Beneath a circuit board that carries 180 to 260 V mains and 53.5 V DC lies the earthed steel floor of a telecom supply, and an insulating layer has to keep the two apart if a loose strand or a solder spike gets between them. Measured from the middle of the chassis' rear edge (x across, y forward), the board covers x 8 to 218 and y 8 to 70, 4 mm above the floor, with press-fit pins that end 3.2 mm above it; seven standoffs of 4.2 mm diameter rise at x 14/60, y 14, at x 210, y 28 and at x 14/96/123.8/205.8, y 65. The flat floor ends at a partition at x 1.3, at the side wall's bend at x 219, at bent tabs at y 3 and at a partition's foot at y 72; 2,000 supplies are built a year in which the air may enter at 45 °C.

Air alone separates the pins from the floor by 3.2 mm, but a strand or a solder spike could bridge it. A sheet of flame-retardant polycarbonate film on the floor stops that. It is 0.25 mm thick and so leaves 2.95 mm free under the pins. The film is die-cut from the roll and held by adhesive.

The outline is a plain rectangle of 212 x 66 mm. It reaches past the board by 2 mm at the partition, 3 mm at the rear and 1 mm at the front, so the board's edges are covered too. On the side wall's side it ends level with the board at x 218, because the bend begins 1 mm further on and the film would lift there. At the front it stops 1 mm short of the partition's foot.

Seven 5 mm holes pass the standoffs with 0.4 mm all round, so the film drops over them without being forced. The corners are rounded by 1 mm.

CAD program (build123d, mm):

```python
"""Backplane liner."""

from build123d import *

SIDES = (1, -1)
SHEET = 1
STANDOFF_D = 4.2
FILM = 0.25
WIDTH = 444
WALL_X = WIDTH / 2 - SHEET
WALL_RIB_H = 1.5
BAY_W = 107.4
PARTITION_RIB_H = 1.4
BAY_X = [WALL_X - SHEET - WALL_RIB_H - BAY_W / 2 - k * (BAY_W + SHEET + PARTITION_RIB_H) for k in (0, 1)]
BACKPLANE_X, BACKPLANE_Y = (8, 218), (8, 70)
SOCKET_EAR_X = 41
SOCKET_SCREW_Y = 65
SOCKET_SCREWS, PLAIN_SCREWS = [(x + s * SOCKET_EAR_X, SOCKET_SCREW_Y) for x in BAY_X for s in SIDES], [(14, 14), (60, 14), (210, 28)]
BACKPLANE_SCREWS = PLAIN_SCREWS + SOCKET_SCREWS


def patch(xs, ys, mode=Mode.ADD):
    with Locations((min(xs), min(ys))):
        Rectangle(abs(xs[1] - xs[0]), abs(ys[1] - ys[0]), align=Align.MIN, mode=mode)


def holes(points, d):
    with Locations(*points):
        Circle(d / 2, mode=Mode.SUBTRACT)


def flat(areas, drills, t, r=1):
    """A flat piece: rectangles joined, corners rounded, and holes as (points, diameter)."""
    with BuildPart() as plate:
        with BuildSketch() as outline:
            for xs, ys in areas:
                patch(xs, ys)
            fillet(outline.vertices(), r)
            for points, d in drills:
                holes(points, d)
        extrude(amount=t)
    return plate.part


(left, right), (rear, front) = BACKPLANE_X, BACKPLANE_Y

result = flat([((left - 2, right), (rear - 3, front + 1))], [(BACKPLANE_SCREWS, STANDOFF_D + 0.8)], FILM)
```
